The bed of our workshop press is raised by wire ropes, and each rope end needs an anchor on the bed. Please design that anchor; one shape must serve all three places, 1,800 a year.

- Rope: it ends in an M8 stud with 36 mm of thread, upright. Nuts of 13 mm across flats hold it from above and below, and also level the bed.
- Bed: a 5 mm steel end plate, whose outer face stands 24 mm from the rope's line. At the highest anchor it is solid only from 32 mm in front of that line to 16 mm behind it; then a window begins.
- Load: 800 N along the rope on the worst anchor, upward. The other two see 400 N, one of them downward.
- Room: the frame's ties pass close by, so stay within 45 mm of the end plate.

It works indoors, in oil and dust.

The rope pulls 24 mm away from the plate that carries it, so this is a short cantilever. A flat tongue does that, laser-cut from 8 mm S235, welded to the bed and powder coated with it.

- **Width:** 40 mm. At the highest place 4 mm of the root hangs over the window, which leaves 36 mm on steel. There 800 N x 24 mm / 384 mm³ gives 50 MPa, far below the 235 at yield.
- **Hole:** 9 mm, plain, so the M8 stud slides through and its two nuts set the height. Lug and nuts take about 22 of the 36 mm of thread, and the rest lets the bed be levelled by 7 mm each way.
- **Tip:** it ends 14 mm beyond the stud, so the nuts seat fully. It reaches 38 mm from the plate, inside the 45 allowed. Its corners are rounded to 10 mm.
- **One shape:** the lug is the same above and below, so it takes a pull either way.

CAD program (build123d, mm):

```python
"""Rope lug."""

from build123d import *

BED_CROSS_X = 371
BED_CROSS_T = 5
LUG_T = 8
ROPE_X = 400


def outline(corners, plane=Plane.XY):
    """A closed outline through corners (x, y) or (x, y, radius)."""
    if sum(a[0] * b[1] - b[0] * a[1] for a, b in zip(corners, corners[1:] + corners[:1])) < 0:
        corners = corners[::-1]
    with BuildSketch(plane) as sketch:
        Polygon(*[c[:2] for c in corners], align=None)
        for x, y, radius in [c for c in corners if len(c) == 3]:
            fillet(sketch.vertices().sort_by_distance((x, y, 0))[0], radius)
    return sketch.sketch


def holes(d, places):
    """Through holes along z."""
    with Locations(*places):
        Hole(d / 2)


root = BED_CROSS_X + BED_CROSS_T - ROPE_X
with BuildPart() as part:
    extrude(outline([(root, -20), (14, -20, 10), (14, 20, 10), (root, 20)]), LUG_T / 2, both=True)
    holes(9, [(0, 0)])

result = part.part
```
